- Corner foot that widens the stance of a 7.4 kg vacuum pump; one design for all four corners, so 8,000 a year.
- Measured from the pump's centre plane (x) and the bench (z).
- Housing: flat underside at z 8, ending at x 50.3. The side rises from there on a 400 mm radius to x 59.25 at z 90, and is smooth up to z 50.
- One M5 thread in the underside at x 42, open downward. Screw head 9.5 mm across, 2.75 mm high; it must clear the bench.
- Bought rubber pad: 14 mm across, 5 mm high, with a barbed stem 7 mm long for a 6 mm hole.
- Nothing may extend past x 87.5.
- Worst load: the pump rocking on two feet, 42 N each, which allows for 8.5 kg.
- Indoors, with occasional splashes of water or ethanol.

To widen the stance, the pad has to stand outside the housing. I put it at x 68, which gives a track of 136 mm under a housing 118.5 mm wide. The foot ends at x 78, inside the limit.

The load then tries to tip the foot about the housing's lower edge. With 42 N on the pad, the screw feels about 42 × 17.7 / 8.3 = 90 N, which is little for M5. The dome is also cut to the housing's 400 mm radius and leans against its side. It stops at 38.5 mm, on the smooth part.

A 3 mm tongue reaches under the housing for the screw, whose head stays 2.25 mm off the bench.

Glass-filled PA6 is stiff enough for a hollow shell with walls of 2.3 to 2.5 mm, and 8,000 a year justifies a mould. The foot is symmetrical front to back, so one cavity shape serves every corner. A tube inside grips the pad's stem.

The part in FreeCAD (millimetres):

```python
"""Foot."""

import math

import FreeCAD as App
import Part
from FreeCAD import Vector

half_w = 59.25
side_r = 400
floor_z = 8
axis_z = 90
foot_x = 56.5
foot_r = 21.5
foot_top = 38.5
sole_z = 5
pad_x = 68
foot_screw_x = 42


def foot_form(inset):
    """A foot's dome, cut to the body's side, or with an inset the room inside it."""
    r, top = foot_r - inset, foot_top - inset
    curve = Part.BezierCurve()
    curve.setPoles([
        Vector(foot_x - r, 0, sole_z),
        Vector(foot_x - 0.95 * r, 0, 0.55 * top),
        Vector(foot_x - 0.45 * r, 0, top),
        Vector(foot_x, 0, top),
    ])
    apex = Vector(foot_x, 0, top)
    centre = Vector(foot_x, 0, sole_z)
    rim = Vector(foot_x - r, 0, sole_z)
    profile = Part.Wire([curve.toShape(), Part.makeLine(apex, centre), Part.makeLine(centre, rim)])
    dome = Part.Face(profile).revolve(centre, Vector(0, 0, 1), 360)
    body = Part.makeCylinder(side_r + inset, 60, Vector(half_w - side_r, -30, axis_z), Vector(0, 1, 0))
    return dome.cut(body)


def rounded_rectangle(length, width, radius, centre):
    """A horizontal rectangle's wire with rounded corners."""
    x, y = length / 2 - radius, width / 2 - radius
    corners = [(x, y, 0), (-x, y, 90), (-x, -y, 180), (x, -y, 270)]
    arcs = [
        Part.makeCircle(radius, centre + Vector(cx, cy, 0), Vector(0, 0, 1), angle, angle + 90)
        for cx, cy, angle in corners
    ]
    edges = []
    for arc, following in zip(arcs, arcs[1:] + arcs[:1]):
        edges += [arc, Part.makeLine(arc.Vertexes[-1].Point, following.Vertexes[0].Point)]
    return Part.Wire(edges)


# tongue under the body
tongue_h = floor_z - sole_z
draft = tongue_h * math.tan(math.radians(1))
tongue = Part.makeLoft([
    rounded_rectangle(18, 36, 4, Vector(foot_screw_x + 3, 0, sole_z)),
    rounded_rectangle(18 - 2 * draft, 36 - 2 * draft, 4 - draft, Vector(foot_screw_x + 3, 0, floor_z)),
], True, True)
foot = foot_form(0).fuse(tongue).removeSplitter()
foot = foot.cut(foot_form(2.5))

# takes the pad's stem
pad = Vector(pad_x, 0, sole_z)
socket = Part.makeCone(5, 5.3, 30, pad).cut(Part.makeCone(3, 2.75, 30, pad))
socket = socket.common(foot_form(1.5))
foot = foot.fuse(socket)

foot = foot.cut(Part.makeCylinder(2.75, tongue_h + 2, Vector(foot_screw_x, 0, sole_z - 1)))

result = foot.removeSplitter()
Part.show(result)
```
